A drone's nose and tail frames are joined only by two upright plates beside an open cargo bay, so they can shift sideways against each other. Design the brace that lies on top of each plate, at z 237.5. Axes in mm: x aft from the craft's centre, y outward.

Fixings, all M3 size from above: (−322.5, 151.5), (−252.5, 151), (−242.5, 126), (212.5, 126), (222.5, 151), (292.5, 151.5), and at y 164.5 x ±145 and ±270. An antenna bridge is screwed down onto it at (−226.5, 129) and (196.5, 129) and needs threads.

The bay runs from x −234.5 to 204.5. Its swinging cradle needs y below 148 from x −140 to 110, and below 142 from x −200 to 170. Battery connectors need y below 145 at x −333 to −288 and 258 to 303. On the outside, a fairing begins at y 174.

Sideways load: 65 N on each brace. Quantity: 100 a year, used outdoors.

Across the bay the brace works as a beam held at both ends. Its moment there is 65 N × 439 mm / 2 = 14.3 N m. A flat strip on edge to that load is enough: 2 mm of 7075 aluminium, 30 mm wide near the bay's ends, sees 14,300 / (2 × 30² / 6) = 48 MPa. Amidships, where the moment passes through zero, it narrows to 24 mm and leaves the cradle its room.

At each end, three fixings spread out in a triangle hold it against turning. A lobe reaches in to y 120 for the inner screw and the antenna bridge, and then the edge steps back to y 146 past the battery connectors.

I laser-cut the outline with 4 mm corners and anodise it. The bridge's screws go straight into the sheet, in two 2.5 mm holes tapped M3. Press-in nuts wouldn't grip reliably here: 7075-T6 is about 87 HRB, and steel nuts of this kind allow 80 at most. In 2 mm of this sheet the thread holds about 11 mm² × 330 MPa = 3.6 kN, well over the 2 kN or so of a tightened M3 screw.

CAD program (CadQuery, mm):

```python
"""Stringer. The right one. Its underside, which lies at z 237.5 on the craft, is drawn on z = 0."""

import cadquery as cq


def shifted(points, dx, dy=0):
    return [(x + dx, y + dy) for x, y in points]


BAY_X = -15  # the bay lies a little ahead of the centre
BAY_HALF = 218  # to each bulkhead
CLEAR = {3: 3.4, 4: 4.5}
TAP_HOLE = 2.5  # for an M3 thread
DECK_T = 1.5
FRAME_Y = 157
FRAME_T = 3
FRAME_OUT = FRAME_Y + FRAME_T
BLOCK_T = 12
BLOCK_BOLT = 18
BLOCK_Y = FRAME_Y - BLOCK_T / 2
BAY = {"front": -BAY_X, "rear": BAY_X}
DECK_EDGE = {end: bay + BAY_HALF + DECK_T for end, bay in BAY.items()}
STRINGER_T = 2
STRINGER = [(-90, 149), (-70, 143), (-30, 143), (-10, 120), (13, 120), (13, 130), (30, 146), (94, 146), (94, 160), (70, 173)]
STRINGER_SCREWS = [(8, 126), (88, 151.5)]
BRIDGE_X = -8
BRIDGE_SCREWS = [(BRIDGE_X, -129), (BRIDGE_X, 129)]
STAY_X = (-270, -145, 145, 270)
STAY_BOSS = 169
STAY_TOP_Y = (FRAME_OUT + STAY_BOSS) / 2


def at_deck_edges(points):
    """Points that are given from a deck's edge, at the front and at the rear of the side of +y."""
    return [(-DECK_EDGE["front"] - x, y) for x, y in points[::-1]] + shifted(points, DECK_EDGE["rear"])


STRINGER_THREADS = at_deck_edges(BRIDGE_SCREWS[1:])  # tapped M3, for the antenna bridge

screws = at_deck_edges([(BLOCK_BOLT, BLOCK_Y), *STRINGER_SCREWS]) + [(x, STAY_TOP_Y) for x in STAY_X]
stringer = (
    cq.Workplane("XY")
    .polyline(at_deck_edges(STRINGER))
    .close()
    .extrude(STRINGER_T)
    .edges("|Z")
    .fillet(4)
    .faces(">Z")
    .workplane(origin=(0, 0, 0))
    .pushPoints(screws)
    .hole(CLEAR[3])
    .faces(">Z")
    .workplane(origin=(0, 0, 0))
    .pushPoints(STRINGER_THREADS)
    .hole(TAP_HOLE)
)

result = stringer
```
